Design the piece that shuts the packing into a dispensing valve, clamps a plate on the valve's body and stops the opening stroke. Measure from the plate's top face. The plate has a recess 20.5 mm across and 2.5 mm deep, then a 16.5 mm hole. Below it the body is threaded M16 x 1 from 5 to 13.2 mm down, and the packing, 14 mm across, ends 16.6 mm down. It pushes up with 88 N but must not be squeezed. A 5.95 mm stem slides through the middle and may touch no metal. At full opening a collar, 12 mm across, lands 3.5 mm above the plate with 344 N, which should not load the thread. An ordinary socket must tighten the piece to 10 N m. Silicone may leak past it. 1,500 a year.

Brass turns cleanly and suits a thread in aluminium; nickel plating protects it. Nose, thread, flange and bore come from one chucking, so they run true to each other.

The flange, 20 mm across and 2.5 mm thick, fills the plate's recess and takes both the clamping force and the collar's blow. At 10 N m and a friction of 0.15 it clamps with about 3.5 kN. The shank is 14 mm long below it, so the nose stops 0.1 mm short of the packing and the flange always seats first.

The head is a hexagon, 13 mm across flats and 3.5 mm high, whose top is the landing face. The 8 mm bore leaves 1 mm all round the stem. The collar then bears on about 48 mm², so 344 N gives 7 MPa. A relief behind the thread gives the threading tool room to run out.

The part in build123d (millimetres):

```python
"""Gland. Its flange clamps the plate on the body, and its nose shuts the packing in. Neither stroke's force passes through its thread.
z = 0 is the nose's lower end, and the plate's top face lies at z = 16.5."""

from math import cos, radians, tan
from build123d import *

PLASTIC_PLAY = 0.1                           # the nose's play in the packing's bore, on the diameter
EDGE = 0.3
TAN30 = tan(radians(30))
GLAND_THREAD = (16, 1)
RELIEF_W, RELIEF_H = 1.5, 0.7                # relief behind the 1 mm threads
BOX_D = 14
GLAND_BORE_D = 8
GLAND_HEAD_H = 3.5
GLAND_AF, GLAND_FLANGE_D, GLAND_FLANGE_T = 13, 20, 2.5
GLAND_L = 14
GLAND_NOSE_L = 5
GLAND_HEX_Z = GLAND_L + GLAND_FLANGE_T
GLAND_TOP = GLAND_HEX_Z + GLAND_HEAD_H
GLAND_RELIEF = (GLAND_THREAD[0] - 2 * RELIEF_H, GLAND_L - RELIEF_W, RELIEF_W)


def land(d, z0, z1, below=0.0, above=0.0, slope=1.0):
    """Outline points (diameter, z) of a turned step, chamfered at its lower and upper end; slope is radial over axial."""
    start = [(d - 2 * below * slope, z0), (d, z0 + below)] if below else [(d, z0)]
    return start + ([(d, z1 - above), (d - 2 * above * slope, z1)] if above else [(d, z1)])


def hollow(d, z0, z1, below=0.0, above=0.0, slope=1.0):
    """The same for a bore, whose chamfers open outward."""
    return land(d, z0, z1, below, above, -slope)


GLAND_SHANK = [*land(BOX_D - PLASTIC_PLAY, 0, GLAND_NOSE_L, below=EDGE), *land(GLAND_THREAD[0], GLAND_NOSE_L, GLAND_L, below=RELIEF_H), *land(GLAND_FLANGE_D, GLAND_L, GLAND_HEX_Z)]
GLAND_HEAD = land(GLAND_AF / cos(radians(30)), GLAND_HEX_Z, GLAND_TOP, above=RELIEF_H, slope=1 / TAN30)
GLAND_BORE = hollow(GLAND_BORE_D, 0, GLAND_TOP, EDGE, EDGE)


def section(points):
    """A closed sketch in the XZ plane through points (diameter, z)."""
    with BuildSketch(Plane.XZ) as sketch:
        with BuildLine():
            Polyline([(d / 2, z) for d, z in points], close=True)
        make_face()
    return sketch.sketch


def half(outline):
    """The sketch between an outline and the axis."""
    return section([(0, outline[0][1])] * (outline[0][0] > 0) + outline + [(0, outline[-1][1])] * (outline[-1][0] > 0))


def groove(sizes, open_to):
    """The sketch of a square groove, from its root to the diameter open_to."""
    root, z, width = sizes
    return section([(root, z), (open_to, z), (open_to, z + width), (root, z + width)])


def hexagon(across, z, height):
    """A hexagonal prism with a corner on +X."""
    with BuildPart(mode=Mode.PRIVATE) as prism:
        with BuildSketch(Plane.XY.offset(z)):
            RegularPolygon(across / 2, 6, major_radius=False)
        extrude(amount=height)
    return prism.part


with BuildPart() as gland:
    revolve(half(GLAND_HEAD))
    add(hexagon(GLAND_AF, GLAND_HEX_Z, GLAND_HEAD_H), mode=Mode.INTERSECT)
    revolve(half(GLAND_SHANK))
    revolve(groove(GLAND_RELIEF, GLAND_FLANGE_D), mode=Mode.SUBTRACT)
    revolve(half(GLAND_BORE), mode=Mode.SUBTRACT)

result = gland.part
```
